One phase conductor of a 250 A panel board, upright, fed at its top. Heights in mm from its lower support.

- Supports: insulators 30 in diameter with M6 threads, at 0 and 210.
- Feed: the main breaker's M8 terminal at 271.
- Branches: four flat copper links with pads 14 square, each held by an M5 screw from the front, at 24.9, 78.3, 131.7 and 185.1. There is no access behind for nuts.
- Neighbour: a second phase conductor runs parallel at 35 centres; 5.5 of air at least between live parts.
- Fault: 17 kA peak pushes the two apart with 1.65 N per mm of length.
- Indoors, cooled by still air.
- Quantity: 1,500 a year.

Copper flat of 20 × 5 is a stock section and gives 250 / 100 = 2.5 A/mm². The tightest place that carries the full current between feed and branches is the upper support hole, where 65 mm² is left, or 3.8 A/mm². At 35 centres the 20 width leaves 15 of air.

The wide side lies along the fault force. Between supports the moment is 1.65 × 210² / 8 = 9,100 N·mm. On 328 mm³ at a branch hole that gives 28 MPa, which copper stands easily.

The bar is sawn to 300, drilled and tapped, with no bends. It runs 19 past the lower support and 10 past the feed hole. The branch holes are tapped M5 straight into the copper, since no nut can be reached; 5 mm of thickness gives one diameter of thread. The support holes are 7 and the feed hole 8.4, to take up small errors between supports and breaker.

The model, in CadQuery:

```python
"""Busbar L1, upright along y, with y = 0 at its lower end, 19 below the lower support.

The heights in the constants count from a level 105 below that support.
"""

import cadquery as cq

BUS_YS = (105, 315)
BUS_Y = sum(BUS_YS) / 2
BAR_W, BAR_T, BAR_ENDS = 20, 5, (86, 386)
TERMINAL_Y, TERMINAL_HOLE = 376, 8.4  # M8 terminal of the main breaker
BOLT_HOLE = 7
STRAP_TAP = 5
WAY_PITCH = 17.8
STRAPS = 10
STRAP_YS = [BUS_Y + ((STRAPS - 1) / 2 - k) * WAY_PITCH for k in range(STRAPS)]
PHASE_BARS = [dict(width=BAR_W, ends=BAR_ENDS, holes={TERMINAL_HOLE: [TERMINAL_Y], BOLT_HOLE: BUS_YS},
                   taps={STRAP_TAP: STRAP_YS[phase::3]}) for phase in range(3)]


def make_bar(width, ends, holes, taps, t=BAR_T):
    bar = cq.Workplane("XY").box(width, ends[1] - ends[0], t, centered=(True, False, False))
    for d, heights in (holes | taps).items():
        bar = (
            bar.faces(">Z").workplane(origin=(0, 0, 0))
            .pushPoints([(0, y - ends[0]) for y in heights])
            .hole(d)
        )
    return bar


result = make_bar(**PHASE_BARS[0])
```
